- This part stands two upright steel rods on a glass base plate. A laboratory machine's column slides on them.
- Datum: midpoint between the rods, on top of the glass.
- Rods: 9.94 mm across and 270 mm long, at 22 mm left and right, each with an M5 thread in its lower end, which sits 3 mm above the glass.
- Glass: 5 mm thick, with an 8 mm hole under each rod. M5 screws come up through the holes, with their heads and washers on a 2 mm acetal pad under the glass. No metal may touch the glass.
- The column's underside comes down to 57 mm above the glass; the glass ends 30 mm behind the rods.
- Load: 100 N down, acting up to 81 mm in front of the rods, so 4.05 N·m on each.
- Rods must not rock.
- Acid and solvent drips; 250 needed yearly.

Rods standing on glass need a wide, soft seat and a firm grip. I mill one PVC block, 62 × 20 × 12 mm, so both pockets are cut in one setting and keep their 44 mm spacing.

Each pocket is 10 mm across and 9 mm deep, leaving a 3 mm floor on which the M5 screw pulls the rod down. If the pocket alone had to resist 4.05 N·m, the couple over about 6 mm would be 675 N. Spread over some 45 mm² that averages 15 MPa, against about 50 MPa for PVC.

The 0.06 mm of play could still let a 270 mm rod lean by 1.8 mm at its tip. A set screw from the rear, 7.5 mm up, presses each rod against the pocket's front wall.

Below, two spigots 7.4 mm across and 4 mm long enter the glass holes. They centre the block and keep the steel screws off the glass.

The model, in build123d:

```python
"""Foot block."""

from build123d import *

CLEAR = {2: 2.4, 2.5: 2.7, 3: 3.4, 4: 4.5, 5: 5.5}
LEAD_IN = 0.4
SPIGOT_D, SPIGOT_H = 7.4, 4  # keeps the screws off the glass
BLOCK_W, BLOCK_D, BLOCK_H, BLOCK_BEVEL = 62, 20, 12, 2.5
ROD_SEAT, ROD_LOCK_Z = 9, 7.5
ROD_X = 22
ROD_D = 10
DOWN = (Align.CENTER, Align.CENTER, Align.MAX)
SIDES = (-1, 1)


def both_sides(half):
    """A whole outline from its right half."""
    return half + [(-x, *rest) for x, *rest in reversed(half)]


BLOCK_OUTLINE = both_sides([(BLOCK_W / 2 - BLOCK_BEVEL, -BLOCK_D / 2), (BLOCK_W / 2, BLOCK_BEVEL - BLOCK_D / 2),
                            (BLOCK_W / 2, BLOCK_D / 2 - BLOCK_BEVEL), (BLOCK_W / 2 - BLOCK_BEVEL, BLOCK_D / 2)])


def outline(points, mode=Mode.ADD):
    """A closed polygon in the open sketch; a third number rounds that corner."""
    face = Face(Wire.make_polygon([p[:2] for p in points]))
    for x, y, *radius in points:
        if any(radius):
            face = face.fillet_2d(radius[0], [face.vertices().sort_by_distance((x, y, 0))[0]])
    add(face, mode=mode)


def on(point, outward):
    """A place on a face, for a hole or a screw."""
    return Plane(origin=point, z_dir=outward).location


def bore(diameter, depth, lead=0):
    """A hole that goes down from each open location, with a lead-in."""
    Cylinder(diameter / 2, depth, align=DOWN, mode=Mode.SUBTRACT)
    if lead:
        Cone(diameter / 2, diameter / 2 + lead, lead, align=DOWN, mode=Mode.SUBTRACT)


with BuildPart() as block:
    with BuildSketch():
        outline(BLOCK_OUTLINE)
    extrude(amount=BLOCK_H)
    with GridLocations(2 * ROD_X, 0, 2, 1):
        Cylinder(SPIGOT_D / 2, SPIGOT_H, align=DOWN)
        Hole(CLEAR[5] / 2)
    with Locations([(s * ROD_X, 0, BLOCK_H) for s in SIDES]):
        bore(ROD_D, ROD_SEAT, LEAD_IN)
    with Locations([on((s * ROD_X, BLOCK_D / 2, ROD_LOCK_Z), (0, 1, 0)) for s in SIDES]):
        bore(4, BLOCK_D / 2)

result = block.part
```
